- Carries one front motor of a 7-inch quadcopter, which pulls 20 N upward.
- Datum: frame centre, X forward, Y left. Motor axis at (100, 135.5); four M3 screws on a 19 mm circle, and a shaft clip needing a 7 mm hole.
- Two plates, 6 mm apart, clamp the root. The upper one's edge crosses the arm's line 94 mm from the motor.
- M3 screws pass at (73, 35.7), (93.7, 13) and (60.25, 15.25). The last also holds the electronics and must stay in when the arm is pulled out toward +Y.
- Neighbouring roots lie behind X 45 and across Y 0.
- A soft foot wraps the tip and needs a peg hole 10 to 18 mm outboard of the motor axis.
- Half the arms are turned over for the right side.
- Crashes, grass and sand; 10,000 a year.

A flat piece with straight-through holes works either way up, so I rout the arm from 6 mm phenolic laminate that fills the gap between the plates.

It widens from 11 mm near the motor to 13 mm at the plate edge. Stress there is 20 x 94 / (13 x 6² / 6) = 24 MPa, within the 50 MPa I allow. Stiffness is poorer: at 7 GPa the motor rises about 3.7 mm at full pull, which needs a flight test.

The root splits in two. One branch runs to the inner screw, and a strut reaches the screw at (93.7, 13), 31 mm from the outer one, so the arm resists swinging fore and aft. A window between them saves weight.

At the electronics screw the root is a 3.3 mm fork, open toward the centreline. With the other two screws out, the arm slides off sideways. A keyed window in the tip takes the foot's peg.

The model, in OpenSCAD:

```openscad
// Front arm, as it lies on the left side. The origin is on the motor axis at the arm's underside, with X outward along the arm.

$fn = 180;

ARM_T = 6;
M3_CLEAR = 3.2;
ROUTED_R = 1.2;  // corners left by the 2 mm burr
FRONT_MOTOR = [100, 135.5];
FRONT_ANGLE = 75;
FRONT_EAR = [73, 35.7];
CHEEK_REAR = [93.7, 13];
STACK_X = 45;
STACK = 30.5;
FRONT_STUD = [STACK_X + STACK / 2, STACK / 2];
MOTOR_CIRCLE = 19;  // motor seat: four M3 on a 19 mm circle
SHAFT_HOLE = 7;

// Outline points are [x, y] or [x, y, corner radius]
ARM_TIP = [[19.8, 3.4], [11.6, 10.1], [5.3, 10.2, 2], [-0.6, 7.7, 2.5], [-5, 10, 2], [-11, 9.7], [-21.5, 5.5, 40]];
PEG_HOLE = [[17.4, 1.3], [14.7, 2.6], [10.7, 0]];
BUTT = 0.05;  // the roots butt on each other round a central opening
FORK_W = 3.3;  // each root forks round its stack screw, so an arm pulls out sideways once its other two screws are out
FRONT_FORK = [
    [FRONT_STUD.x - FORK_W / 2, 9],
    [FRONT_STUD.x - FORK_W / 2, FRONT_STUD.y + FORK_W / 2, M3_CLEAR / 2],
    [FRONT_STUD.x + FORK_W / 2, FRONT_STUD.y + FORK_W / 2, M3_CLEAR / 2],
    [FRONT_STUD.x + FORK_W / 2, 5]
];
FRONT_ROOT = concat(
    [[63.5, 26], [61.5, 22.5, 3], [STACK_X + BUTT, 21], [STACK_X + BUTT, 13.5], [55, 13.5]],
    FRONT_FORK,
    [[66, BUTT], [76, BUTT], [81, 9.2], [97.5, 9.2], [99.3, 11], [99.3, 17], [80.2, 38, 16]]
);
STRUT_WINDOW = [[79.4, 30], [89, 20.8], [85, 14], [76.5, 17]];

// A point's own corner radius, as a list that may be empty
function own(p) = len(p) > 2 ? [p[2]] : [];

// A half outline mirrored about the X axis, in reverse order
function other_side(half) = [
    for (i = [len(half) - 1 : -1 : 0])
        if (half[i].y != 0) concat([half[i].x, -half[i].y], own(half[i]))
];

// Closes a half outline about the X axis.
function both_sides(half) = concat(half, other_side(half));

// Points of the frame, seen from a motor axis with X along the arm.
function on_arm(points, motor, angle) = [
    for (p = points)
        let (x = p.x - motor.x, y = p.y - motor.y)
        concat([x * cos(angle) + y * sin(angle), y * cos(angle) - x * sin(angle)], own(p))
];

// Arc of radius r that rounds corner p between its neighbours a and b
function corner(a, p, b, r) =
    let (
        u = (a - p) / norm(a - p),
        v = (b - p) / norm(b - p),
        half = acos(u * v) / 2,
        centre = p + (u + v) / norm(u + v) * r / sin(half),
        from = p + u * r / tan(half) - centre,
        to = p + v * r / tan(half) - centre,
        start = atan2(from.y, from.x),
        sweep = atan2(from.x * to.y - from.y * to.x, from * to),
        steps = max(2, ceil(abs(sweep) * $fn / 360))
    )
    [for (i = [0 : steps]) centre + r * [cos(start + sweep * i / steps), sin(start + sweep * i / steps)]];

// A closed outline. Its corners are rounded to r, or to a point's third number.
module outline(points, r) {
    n = len(points);
    xy = [for (p = points) [p.x, p.y]];
    polygon([
        for (i = [0 : n - 1])
            for (q = corner(xy[(i + n - 1) % n], xy[i], xy[(i + 1) % n],
                            len(points[i]) > 2 ? points[i][2] : r))
                q
    ]);
}

root = FRONT_ROOT;
screws = [FRONT_EAR, CHEEK_REAR];
windows = [STRUT_WINDOW];
motor = FRONT_MOTOR;
angle = FRONT_ANGLE;
edge = concat(ARM_TIP, on_arm(root, motor, angle), other_side(ARM_TIP));

linear_extrude(height = ARM_T)
difference() {
    outline(edge, ROUTED_R);

    outline(both_sides(PEG_HOLE), ROUTED_R);
    for (window = windows)
        outline(on_arm(window, motor, angle), ROUTED_R);

    circle(d = SHAFT_HOLE);
    for (k = [0 : 3])
        rotate(45 + 90 * k)
            translate([MOTOR_CIRCLE / 2, 0])
                circle(d = M3_CLEAR);
    for (p = on_arm(screws, motor, angle))
        translate(p)
            circle(d = M3_CLEAR);
}
```
